A joint's reducer pushes its rotor endways with up to 100 N, and a thin ball bearing has to take that. Design the part that keeps the bearing's outer ring in its seat.

- The bearing is 44 mm outside. Its outer ring stands 0.1 mm proud of the floor of a 66 mm round recess.
- The reducer's fixed ring is screwed down over the recess, 2.0 mm above the bearing. Its bore is 63.6 mm.
- A 37.6 mm sleeve spins in the middle at 3,500 rpm.
- There is no room for screws, and the joint is greased.
- It should come out without a puller. Production is 200 a year.

With 2.0 mm between bearing and reducer, a flat ring cut by laser from 2 mm sheet fills the gap and needs no machining. The reducer's own screws hold it down, so it has no screw holes of its own.

The outside is 65.6 mm. It drops into the recess with 0.2 mm all round, and the reducer's ring still overlaps its rim by 1 mm. The hole is 41.5 mm: it covers the edge of the bearing's outer ring and stays 1.95 mm away from the spinning sleeve.

Between those two edges the sheet spans about 11 mm. Held only at its rim, the ring resists by bending round its circumference: 100 × 11 / 2π = 175 N mm on a section of 12 × 2 mm, or 22 MPa on average, so 2 mm is strong enough.

Stainless 304 needs no coating that could flake into the grease. Tumbling takes off the laser's burr, which would otherwise tilt the bearing.

The model, in CadQuery:

```python
"""Bearing retainer. Keeps the ball bearing's outer ring in its seat, against the reducer's thrust of 100 N."""

import cadquery as cq

LEAD = 0.5  # the retainer's hole is so much smaller than WEB_LIP
RETAINER_D = 65.6
RETAINER_T = 2
WEB_LIP = 42  # opening in the floor of the bearing's seat

result = (
    cq.Workplane("XY")
    .circle(RETAINER_D / 2)
    .circle((WEB_LIP - LEAD) / 2)
    .extrude(RETAINER_T)
)
```
